- Roof of a robotic mower; it also locates the removable hood on the chassis lid.
- Datum: machine's middle on the lawn; y rearward, z up, in mm.
- Lid pins, 6 across: (73, -45), top z 272; (73, 191), top z 286.
- Shell, with 3.5 screws from below; the band's cups, 2.4 thick, are clamped between: seats on these at (±128, -170, 222.4), (±113, -20, 245.9), (±96, 135, 268.9).
- Stop button 94 × 42 at y -45, flange top z 269, sinks 3.
- Key panel, 90 to 80 wide, y -13 to 64, z 282.
- Rain sensor 28 × 13 at y 92, seat z 286. LiDAR, 63 across, at y 191, under a cowl screwed at (±44, 150) and (±28, 258).
- Hatch, 118 to 102 wide, y -220 to -93; its hooks catch at (±45, -156, 252).
- Charging fins: 2.9 screws at (±126, -219) and (±99, -268), seats z 234.8.
- A 150 N slap may miss the button.
- Sun, hosing; 40,000 yearly.

Rain decides the form. The roof is a long, flat arch that falls 48 mm from tail to nose, with sides that slope away from two creases, so water runs off the controls. It is injection moulded in ASA, 2.8 mm thick, for colour that lasts; the 150 N slap is to be tested.

Two sockets under the roof find the lid's pins. One is 6.3 mm square. The other is 3 mm longer, so that the hood never jams between them when the long moulding shrinks or warms.

The button moves with the lid's tolerance, not the roof's, so it gets 1 mm of room and a collar that reaches down to 1 mm above its flange. The key panel gets 0.5 mm.

Under the hatch lies a tray 10 mm deep. Two 5 mm drains at its low front end empty it. The hooks pass through two slots in its floor and catch under their outer edges. Bosses for shell and fins all point down, along the mould's draw.

The model, in FreeCAD:

```python
"""Top cover."""

import math
import FreeCAD as App
import Part
from FreeCAD import Vector

LIDAR_Y = 191
STOP_Y = -45
SIDES = (1, -1)
ROOF_WALL = 2.8
GAP = 0.3
VESTIGE = 0.7  # the depth of a pocket under a neighbour's gate
SCREWS = {2.9: (3.3, 2.1, 6.5), 3.5: (4, 2.55, 7.5), 4.2: (4.7, 3.05, 9)}  # thread-forming screw: clearance, pilot at its end, boss
HOOD_PILOTS, PILOT_D = [(73, STOP_Y, 0), (73, LIDAR_Y, 3)], 6  # x, y and the length of the slot
COVER_SCREWS = [(s * x, y, z) for x, y, z in ((128, -170, 220), (113, -20, 243.5), (96, 135, 266.5)) for s in SIDES]
ROOF_Y, ROOF_Z, ROOF_R = 300, 294, 3670  # crest and radius of the top
CREASE, BEVEL = ((-290, 100), (250, 59)), ((-210, 0.28), (260, 0.12))  # y and half width; y and slope
COVER = [((102, -293, 296), (0.025, 0.05)), ((147, -211, 296), (0.04, 0.008)), ((100, 262, 296), (0.04, 0.5)), ((88, 290, 296), (0.5, 0.5)), ((62, 308, 296), (0.5, 0.14))]  # corner, rounding
KEYS = [(45, -13), (40, 64)]
KEY_SINK = 1.5
STOP = (94, 42, 9)  # width, depth, height above the cover
STOP_LIP = 269
STOP_GAP = 1
HATCH, NOTCH = [(59, -220), (51, -93)], 13
HATCH_FEET = [(s * 38, y) for y in (-205, -108) for s in SIDES]
HOOK_X, HOOK_Y, TRAY = 45, -156, 10
TRAY_DRAINS, DRAIN_D = [(s * 48, HATCH[0][1] + 3) for s in SIDES], 5
SPRUE_Y = 245
RAIN_Y, RAIN_X, RAIN_Z = 92, 7.5, 286
GRILLE = [(104, 289.3), (125, 298.3), (144, 313)]  # y, z of the hollow slope that the cowl's front is cut to
COWL_SCREWS = [(s * x, y) for x, y in ((44, 150), (28, 258)) for s in SIDES]
CONTACT_Z = 233.3
CONTACT_T = 1.5
FIN_SCREWS = [(126, -219), (99, -268)]


def rect(x0, y0, x1, y1):
    return [(x0, y0), (x1, y0), (x1, y1), (x0, y1)]


def centred(w, h, x=0, y=0):
    return rect(x - w / 2, y - h / 2, x + w / 2, y + h / 2)


def both(half):
    """An outline from its +x half."""
    return [*half, *((-x, y) for x, y in reversed(half))]


def between(table, at):
    """The straight line through two (at, value) pairs."""
    (a, u), (b, v) = table
    return u + (v - u) * (at - a) / (b - a)


def grown(points, by):
    """The outline, counter-clockwise, moved outward."""
    area = sum(a[0] * b[1] - a[1] * b[0] for a, b in zip(points, [*points[1:], points[0]]))
    points = [Vector(p[0], p[1], 0) for p in (points if area > 0 else points[::-1])]
    out = []
    for k, p in enumerate(points):
        a, b = ((q - r).normalize().cross(Vector(0, 0, 1)) for q, r in ((p, points[k - 1]), (points[(k + 1) % len(points)], p)))
        out.append(p + (a + b) * (by / (1 + a.dot(b))))
    return out


def level(rail, z):
    return [Vector(p.x, p.y, z) for p in rail]


def outline(points, z, r=0, grow=0.0):
    """The wire of an outline at z, moved outward, with corners of radius r before the move."""
    points = level(grown(points, grow), z)
    if not r:
        return Part.makePolygon([*points, points[0]])
    r += grow
    corners = []
    for k, p in enumerate(points):
        a = (points[k - 1] - p).normalize()
        b = (points[(k + 1) % len(points)] - p).normalize()
        half = a.getAngle(b) / 2
        reach = r / math.tan(half)
        corners.append((p + a * reach, p + (a + b).normalize() * (r / math.sin(half) - r), p + b * reach))
    edges = []
    for corner, after in zip(corners, [*corners[1:], corners[0]]):
        edges += [Part.Arc(*corner).toShape(), Part.makeLine(corner[2], after[0])]
    return Part.Wire(edges)


def prism(points, z0, z1, r=0, draft=1.0, grow=0.0):
    """The outline at z0 with corners of radius r, drawn to z1; it narrows on the way by the draft, or widens if that is negative."""
    end = grow - abs(z1 - z0) * math.tan(math.radians(draft))
    return Part.makeLoft([outline(points, z0, r, grow), outline(points, z1, r, end)], True, True)


def plate(points, z0, z1, r=0, grow=0.0):
    return Part.Face(outline(points, z0, r, grow)).extrude(Vector(0, 0, z1 - z0))


def peg(x, y, root, tip, d, draft=0.7):
    """A boss or a core pin along z: d across at its tip, wider toward its root."""
    height = abs(tip - root)
    base, axis = Vector(x, y, root), Vector(0, 0, 1 if tip > root else -1)
    if not draft:
        return Part.makeCylinder(d / 2, height, base, axis)
    return Part.makeCone(d / 2 + height * math.tan(math.radians(draft)), d / 2, height, base, axis)


def rod(x, y, z0, z1, d):
    return peg(x, y, z0, z1, d, 0)


def boss(x, y, root, tip, screw):
    return peg(x, y, root, tip, SCREWS[screw][2])


def pilot(x, y, mouth, end, screw):
    """A long one ends narrower, so that its mouth still grips the thread."""
    return peg(x, y, mouth, end, min(SCREWS[screw][1], 0.84 * screw - 2 * abs(end - mouth) * math.tan(math.radians(0.6))), 0.6)


def clear(x, y, z0, z1, screw):
    return peg(x, y, z0, z1, SCREWS[screw][0], 0.6 if abs(z1 - z0) > 5 else 0)


def common(a, shapes):
    """What each of the shapes shares with a, as a list of solids."""
    return [solid for shape in shapes for solid in a.common(shape).Solids]


def mirrored(rail):
    return [*(Vector(*p) for p in rail), *(Vector(-p[0], p[1], p[2]) for p in reversed(rail))]


def net(table):
    """The rail and the rounding of a table that gives the +x half."""
    rail, ease = zip(*table)
    return mirrored(rail), [*ease, *((b, a) for a, b in reversed(ease))]


def spans(rail, ease):
    """The control points of a rail's curves and straights."""
    out = []
    for k, p in enumerate(rail):
        after, (a, b), c = rail[(k + 1) % len(rail)], ease[k], ease[(k + 1) % len(rail)][0]
        if a:
            out.append([p + (rail[k - 1] - p) * a, p, p + (after - p) * b])
        if b + c < 0.999:
            out.append([p + (after - p) * b, after + (p - after) * c])
    return out


def bezier_edge(poles):
    curve = Part.BezierCurve()
    curve.setPoles(poles)
    return curve.toShape()


def bezier_face(a, b):
    """The ruled face between two rows of control points."""
    surface = Part.BezierSurface()
    surface.increase(1, len(a) - 1)
    for u, row in enumerate((a, b), 1):
        for v, pole in enumerate(row, 1):
            surface.setPole(u, v, pole)
    return surface.toShape()


def sewn(faces):
    shell = Part.Shell(faces)
    shell.sewShape()
    solid = Part.Solid(shell)
    if solid.Volume < 0:
        solid.reverse()
    return solid


def stretched(rails, ease):
    """The solid between two flat rails."""
    rows = [spans(rail, ease) for rail in rails]
    faces = [bezier_face(a, b) for a, b in zip(*rows)]
    faces += [Part.Face(Part.Wire([bezier_edge(span) for span in row])) for row in rows]
    return sewn(faces)


def roof_z(x, y):
    return ROOF_Z - (y - ROOF_Y) ** 2 / (2 * ROOF_R) - max(abs(x) - between(CREASE, y), 0) * between(BEVEL, y)


def roof(depth):
    """All that lies more than depth under the top's surface."""
    front, back, wide, low = -350, 360, 130, 150
    rails = []
    for s, out in ((1, wide), (1, 0), (-1, 0), (-1, wide)):
        ends = []
        for y in (front, (front + back) / 2, back):
            x = between(CREASE, y) + out
            ends.append(Vector(s * x, y, roof_z(x, y) - depth))
        a, m, b = ends
        bulge = m - (a + b) * 0.5
        rails.append([a + (b - a) * (k / 4) + bulge * (k * (4 - k) / 3) for k in range(5)])
    rails += [level(rails[-1], low), level(rails[0], low)]
    faces = [bezier_face(a, b) for a, b in zip(rails, [*rails[1:], rails[0]])]
    for k in (0, -1):
        faces.append(Part.Face(Part.makePolygon([rail[k] for rail in [*rails, rails[0]]])))
    return sewn(faces)


def on_roof(y, depth=0.0):
    """The plane that touches the top at y."""
    return App.Placement(Vector(0, y, roof_z(0, y) - depth), App.Rotation(Vector(1, 0, 0), math.degrees(math.atan((ROOF_Y - y) / ROOF_R))))


KEY_MID = (KEYS[0][1] + KEYS[1][1]) / 2
KEY_PLANE = on_roof(KEY_MID, KEY_SINK)
KEY_OUTLINE = [(x, y - KEY_MID) for x, y in both(KEYS)]
TRAY_OUTLINE = both([HATCH[0], (HATCH[1][0] - 1, HATCH[1][1] + NOTCH)])
HOOK_Z = round(roof_z(0, HOOK_Y)) - TRAY - 4  # the faces that the hatch's hooks catch under
cowl_seat = lambda y: round(roof_z(0, y) + 1, 1)
pilot_top = lambda y: round(roof_z(0, y)) - 6
hatch_seat = lambda y: round(roof_z(0, y) - TRAY + 1, 1)


def scoop(depth):
    """All that lies more than depth under the slope behind the hatch, where a finger gets under its edge."""
    front, back = HATCH[1][1] - 5, HATCH[1][1] + NOTCH + 4
    profile = [(front, roof_z(0, front) - TRAY - 3), (back, roof_z(0, back) + 1.5), (back, 240), (front, 240)]
    points = [Vector(-70, y, z - 1.25 * depth) for y, z in profile]
    return Part.Face(Part.makePolygon([*points, points[0]])).extrude(Vector(140, 0, 0))


def hatch_tray():
    return prism(TRAY_OUTLINE, 276, 240, 7, 1, GAP + 0.3).cut(roof(TRAY)).cut(scoop(0))


def pilot_socket(x, y, slot, wall, top, draft):
    wide = PILOT_D + 0.3
    return prism(centred(wide, wide + slot, x, y), pilot_top(y) - 8, top, 0, draft, wall)


edge, ease = net(COVER)
cover = stretched([edge, level(grown(edge, 0.7), 235)], ease)
cover = cover.common(roof(0)).cut(roof(ROOF_WALL))

# Bosses for shell and fins, the stop button's collar, sockets for the lid's pilots, the hatch's tray
fins = [(s * x, y, CONTACT_Z + CONTACT_T) for x, y in FIN_SCREWS for s in SIDES]
below = [*(boss(x, y, 296, z + 2.4, 3.5) for x, y, z in COVER_SCREWS), *(boss(x, y, 260, z, 2.9) for x, y, z in fins),
         prism(centred(*STOP[:2], 0, STOP_Y), STOP_LIP + STOP_GAP, 285, 7, -1, STOP_GAP + 2.2),
         *(pilot_socket(x, y, slot, 1.6, 296, -0.6) for x, y, slot in HOOD_PILOTS),
         prism(TRAY_OUTLINE, 276, 240, 7, 1, GAP + ROOF_WALL).cut(roof(TRAY + 2.4)).cut(scoop(2.4))]
cover = cover.fuse(common(roof(ROOF_WALL / 2), below)).removeSplitter()
pads = [peg(x, y, cowl_seat(y) - 2.5, cowl_seat(y) - drop, 8, 1) for x, y in COWL_SCREWS for drop in (0, 5)]
pads.append(peg(0, SPRUE_Y, ROOF_Z - 1, cowl_seat(COWL_SCREWS[-1][1]), 6, 3))  # the sprue's pad, under the cowl
pads.append(prism(centred(28, 13, 0, RAIN_Y), RAIN_Z + 1, RAIN_Z - 2.4, 6.4, 1, 2.5))
cover = cover.fuse(pads).removeSplitter()
cover = cover.cut([hatch_tray(), *(pilot_socket(x, y, slot, 0, pilot_top(y) + 2, 0.6) for x, y, slot in HOOD_PILOTS)])
cover = cover.fuse([peg(x, y, hatch_seat(y) - 2.5, hatch_seat(y), 6, 3) for x, y in HATCH_FEET]).removeSplitter()
hooks = [prism(centred(9, 17, s * (HOOK_X - 0.5), HOOK_Y), HOOK_Z + 6, HOOK_Z, 1) for s in SIDES]
cover = cover.fuse(common(roof(TRAY + 1.2), hooks)).removeSplitter()
cover = cover.cut([prism(centred(3.4, 11, s * (HOOK_X - 1.6), HOOK_Y), HOOK_Z, HOOK_Z + 7, draft=-1) for s in SIDES])
cover = cover.cut([peg(x, y, hatch_seat(y), hatch_seat(y) - 5, DRAIN_D) for x, y in TRAY_DRAINS])  # rain leaves the tray at its low end

# Openings for the stop button, the key panel, the rain sensor and the LiDAR
cover = cover.cut([prism(centred(*STOP[:2], 0, STOP_Y), STOP_LIP, 290, 7, -1, STOP_GAP), plate(both(KEYS), 270, 292, 6, 0.5), rod(0, LIDAR_Y, 285, 296, 72)])
cover = cover.cut(plate(both([(55, GRILLE[0][0] + 4), (55, GRILLE[-1][0] - 1), (38, GRILLE[-1][0] - 1), (30, LIDAR_Y)]), 280, 296, 3))  # under the cowl's grille
cover = cover.cut(prism(centred(6, 6, 0, GRILLE[0][0] + 4), roof_z(0, GRILLE[0][0] + 1) - VESTIGE, 292, 1.5, -3))  # clears the cowl's gate
cover = cover.cut([prism(KEY_OUTLINE, 0, 2.5, 6, -70).transformed(KEY_PLANE.toMatrix()), prism(centred(28, 13, 0, RAIN_Y), RAIN_Z, RAIN_Z + 4, 6.4, -3, 0.1)])
cover = cover.cut(peg(0, RAIN_Y, RAIN_Z, RAIN_Z - VESTIGE, 4, 3))  # clears the rain seat's gate
cover = cover.cut([*(rod(s * RAIN_X, RAIN_Y, RAIN_Z - 3, RAIN_Z, 3.4) for s in SIDES), *(clear(x, y, cowl_seat(y) - 5, cowl_seat(y) + 1, 2.9) for x, y in COWL_SCREWS)])
cover = cover.cut([*(pilot(x, y, z + 2.4, roof_z(x, y) - ROOF_WALL, 3.5) for x, y, z in COVER_SCREWS), *(pilot(x, y, z, z + 10.5, 2.9) for x, y, z in fins)])

result = cover.removeSplitter()
Part.show(result)
```
